This piece reaches forward from a walking robot's pelvis and houses the gear on which the trunk turns. Measured from the turning axis and the top face, it takes a crossed roller bearing 80 x 13 mm, flush with the top, under a retainer with eight M4 screws on a 90 mm circle, 14 degrees either side of the diagonals; a gear cup that needs 70 mm bore to 17 mm depth and 47 mm below; and a ring gear 37.9 mm down, on a 60 mm register with eight M3 screws on 54 mm. The pelvis face, 143 mm behind and 60 mm wide, has M8 screws at ±21 mm, 9 and 29 mm down, and 6 mm dowels at ±7 mm, 20 mm down; 310 N m of pitching acts there, the hips swing in to 45 mm from the middle (42 mm from 35 mm behind the axis), and we build two a year.

Bearing and ring gear must share one axis, so the block is milled from 7075-T6 with a 47 mm bore right through as the datum for both seats. The bearing seat and that bore are cut in one holding, and the register underneath is centred on the bore.

The body is 78 mm wide, less than the 80 mm bearing. A band 88 mm wide therefore surrounds the top 22 mm and leaves a 4 mm wall, still inside the hips' 45 mm. Behind the gear the sides taper at 35 degrees to a 60 mm beam, clear of the swinging hips and as wide as the pelvis face.

A window through the beam saves weight and leaves two walls 8 x 39.9 mm. The full 310 N m gives about 73 MPa in them. At the rear face, the four M8 threads are 20 mm deep. The worst screw sees about 5 kN, and the dowels set the position.

The part in build123d (millimetres):

```python
"""Pelvis nose. Reaches forward between the hips and houses the trunk yaw gear.

The turning axis is the z axis, the top face lies at z = 91, and y points back to the pelvis."""

import math
from build123d import *

LEAD_IN = 0.4  # chamfer of seats, spigots and pins
DOWEL = 6
SPLINE_PILOT = 2
MOTOR_PILOT = 1.5
SPLINE_SCREWS = 8
YAW = dict(size=17, ratio=100, rpm=7300, spline=60, width=6.5, circle=54, screw=3, teeth=43.18, cup=21.4, boss=27.2, bore=11, boss_circle=19, count=6, cup_screw=5, hub=18.8, proud=4.6, shaft=9, key=3,
           bearing=(50, 80, 13), neck=58, shoulder=(58, 3.5), room=47, ring=70, out_circle=38, out_screw=5, torque=(31, 70))  # the high-torque series; its bearing takes a tilt of 670 N m
ROLL = dict(size=32, ratio=160, rpm=4800, spline=110, width=14, circle=100, screw=5, teeth=81.28, cup=23.8, boss=52, bore=26, boss_circle=40, count=8, cup_screw=8, hub=31.4, proud=8.5, shaft=11, key=4,
            bearing=(70, 100, 13), neck=78, shoulder=(78, 6), room=90, ring=90, out_circle=56, out_screw=6, torque=(137, 372))  # standing on one leg asks about 105 N m
for gear in (YAW, ROLL):
    gear["cup_z"] = gear["bearing"][2] + gear["shoulder"][1]
    gear["spline_z"] = gear["cup_z"] + gear["cup"]
    gear["housing"] = gear["spline_z"] + SPLINE_PILOT
    gear["cover_z"] = gear["spline_z"] + gear["width"] - MOTOR_PILOT
YAW_CORNER = 10
YAW_BAND = (88, 22, 22)
YAW_SCREW_CIRCLE = 90
YAW_SCREW_SPREAD = 14
YAW_BACK = 119
CARRIER_T = 16
CARRIER_NECK = 8
ROLL_Y = YAW_BACK + CARRIER_T + CARRIER_NECK
TRUNK_YAW_Z = 91
NOSE_W = 78
NOSE_BEAM = 60
NOSE_WAIST, NOSE_TAPER = 48, 35  # where it narrows to its beam, clear of a hip rolled outward, and the angle
NOSE_SCREWS = [(x, z) for x in (-21, 21) for z in (9, 29)]
NOSE_DOWEL_X = 7
DOWN = (Align.CENTER, Align.CENTER, Align.MAX)
Y = Vector(0, 1, 0)
SIDES = (-1, 1)


def outline(*corners, mode=Mode.ADD):
    """A polygon in the open sketch; a corner (u, v, r) is rounded."""
    face = Face(Wire.make_polygon([c[:2] for c in corners]))
    for u, v, r in (c for c in corners if len(c) > 2):
        face = face.fillet_2d(r, [face.vertices().sort_by_distance((u, v, 0))[0]])
    add(face if face.normal_at().Z > 0 else -face, mode=mode)


def both_sides(*corners):
    """The corners of a right half, followed by their mirror images."""
    return [*corners, *((-c[0], *c[1:]) for c in reversed(corners))]


def polar(r, angle, u=0, v=0):
    return u + r * math.cos(math.radians(angle)), v + r * math.sin(math.radians(angle))


def circle_of(d, count, start=0):
    return [polar(d / 2, start + 360 * k / count) for k in range(count)]


def level(points, z):
    return [(x, y, z) for x, y in points]


def drill(points, out, d, depth, lead=0):
    """Holes at points on a face that looks toward out."""
    with Locations(*[Plane(p, z_dir=out).location for p in points]):
        Cylinder(d / 2, depth, align=DOWN, mode=Mode.SUBTRACT)
        if lead:
            Cone(d / 2, d / 2 + lead, lead, align=DOWN, mode=Mode.SUBTRACT)


def seat(points, out, d, depth):
    drill(points, out, d, depth, LEAD_IN)


def spline_bolts(gear):
    return circle_of(gear["circle"], SPLINE_SCREWS, 180 / SPLINE_SCREWS)


YAW_BOLTS = [bolt for s in SIDES for bolt in circle_of(YAW_SCREW_CIRCLE, 4, 45 + s * YAW_SCREW_SPREAD)]


def gear_bores(gear, frame, bolts):
    """Seats and threads of a gear in its housing. The bore between the two seats is the datum of both."""
    out, (_, bearing, width) = frame.z_dir, gear["bearing"]
    low, top = [frame.origin], [frame.from_local_coords((0, 0, gear["housing"]))]
    drill(low, -out, gear["room"], gear["housing"])
    drill(low, -out, gear["ring"], gear["cup_z"] + 0.5)
    seat(low, -out, bearing, width)
    seat(top, out, gear["spline"], SPLINE_PILOT)
    drill([frame.from_local_coords(p) for p in level(bolts, 0)], -out, 4, 13)
    drill([frame.from_local_coords(p) for p in level(spline_bolts(gear), gear["spline_z"])], out, gear["screw"], 13)


TRUNK_GEAR = Pos(0, 0, TRUNK_YAW_Z) * Rot(0, 180, 0)

with BuildPart() as nose:
    for wide, high, corner in ((NOSE_W, YAW["housing"], YAW_CORNER + 2), YAW_BAND):
        shoulder = NOSE_WAIST - (wide - NOSE_BEAM) / 2 / math.tan(math.radians(NOSE_TAPER))
        with BuildSketch(Plane.XY.offset(TRUNK_YAW_Z)):
            outline(*both_sides((wide / 2, -wide / 2, corner), (wide / 2, shoulder, corner), (NOSE_BEAM / 2, NOSE_WAIST, 15), (NOSE_BEAM / 2, ROLL_Y)))
        extrude(amount=-high)
    with BuildSketch(Plane.XY.offset(TRUNK_YAW_Z)):
        with Locations((0, (NOSE_W / 2 + ROLL_Y - 14) / 2)):
            RectangleRounded(NOSE_BEAM - 16, ROLL_Y - NOSE_W / 2 - 34, 10)
    extrude(amount=-YAW["housing"], mode=Mode.SUBTRACT)
    gear_bores(YAW, Plane(TRUNK_GEAR), YAW_BOLTS)
    drill([(x, ROLL_Y, TRUNK_YAW_Z - z) for x, z in NOSE_SCREWS], Y, 8, 20)
    seat([(s * NOSE_DOWEL_X, ROLL_Y, TRUNK_YAW_Z - YAW["housing"] / 2) for s in SIDES], Y, DOWEL, 10)

result = nose.part
```
